- Two of these tie the front and rear top beams of a bench tool's frame together, one on each side. The roof between them stays open for falling clean air.
- The beams' facing sides are 413 mm apart. Both beams are 40 mm square.
- Each beam has an 8 mm groove at mid-height with 4.5 mm lips. A 7 mm hole through the beam lets a hex key reach that groove on the rail's axis.
- On one side of the tool, a panel's upper bar hangs under the rail from two M6 sliding nuts, 220 mm apart on the rail's centreline.
- Two people may lift the tool by these rails: 50 kg in all, about 245 N on each.
- Wiped with isopropanol.
- Needed: 40 a year.

This is a tie between two grooved beams, so I saw a 40 x 40 profile of 6063 to 413 mm and let its square ends set the frame's length.

Both ends of the core hole are tapped M8, 17.5 deep. A button screw stands in each end with its head inside the beam's groove, and the key tightens it through the beam. No bracket stands in the air stream or collects dust. When the tool is lifted, each end carries about 123 N across one M8 screw, which is little.

Grooves are open on two neighbouring faces only, the underside and the inner side. The lower one takes the panel bar's nuts. The top and the outside are skinned over, and wipe clean. Turned end for end, the same piece serves the other side, so one drawing covers both.

CAD program (OpenSCAD, mm):

```openscad
// Top rail.

$fn = 96;

eps = 0.01;

THREAD_PITCH = 1.25;  // M8
TAP_DRILL = 6.8;
LENGTH = 850;
CELL = 40;
EDGE_R = 0.8;
SKIN = 2;
HALF_CELL = CELL / 2;
GROOVE = 8.4;
LIP = 4.5;
GROOVE_INSIDE = 18;
GROOVE_KNEE = 8.5;
GROOVE_FLOOR = 10;
GROOVE_DEPTH = 13;
CORNER_VOID = 7;
CABIN_X = 357;
BAY_X = [CABIN_X + CELL, LENGTH - CELL];
BAY_LENGTH = BAY_X[1] - BAY_X[0];

// The screws in the rail's ends: grip is what they pass through
SCREW_D = 8;
SCREW_LENGTH = 20;
SCREW_GRIP = LIP;

// The thread runs a pitch and a half past the screw's tip, to the next half millimetre.
thread_depth = ceil(2 * (SCREW_LENGTH - SCREW_GRIP + 1.5 * THREAD_PITCH)) / 2;

module tapped_holes() {
    for (z = [-eps, BAY_LENGTH - thread_depth])
        translate([0, 0, z])
            cylinder(d = SCREW_D, h = thread_depth + eps);
}

module groove(open) {
    floor_x = HALF_CELL - GROOVE_DEPTH;
    knee = HALF_CELL - GROOVE_KNEE;
    side = GROOVE_INSIDE / 2;
    mouth = open ? HALF_CELL + eps : HALF_CELL - SKIN;
    half = [
        [floor_x, GROOVE_FLOOR / 2],
        [knee, side],
        [HALF_CELL - LIP, side],
        [HALF_CELL - LIP, GROOVE / 2],
        [mouth, GROOVE / 2]
    ];
    polygon(concat(
        [for (p = half) [p[0], -p[1]]],
        [for (i = [len(half) - 1 : -1 : 0]) half[i]]
    ));
}

// A profile of one 40 mm cell. Grooves are open on the faces at these angles from +x, and skinned over on the others.
module profile_section(open_faces) {
    void_at = HALF_CELL - SKIN - CORNER_VOID / 2;
    difference() {
        offset(r = EDGE_R) offset(delta = -EDGE_R)
            square(CELL, center = true);
        circle(d = TAP_DRILL);
        for (x = [-void_at, void_at], y = [-void_at, void_at])
            translate([x, y])
                square(CORNER_VOID, center = true);
        for (angle = [0, 90, 180, 270])
            rotate(angle)
                groove(len([for (a = open_faces) if (a == angle) a]) > 0);
    }
}

module profile(length, open_faces = [0, 90]) {
    linear_extrude(height = length, convexity = 10)
        profile_section(open_faces);
}

difference() {
    profile(BAY_LENGTH);
    tapped_holes();
}
```
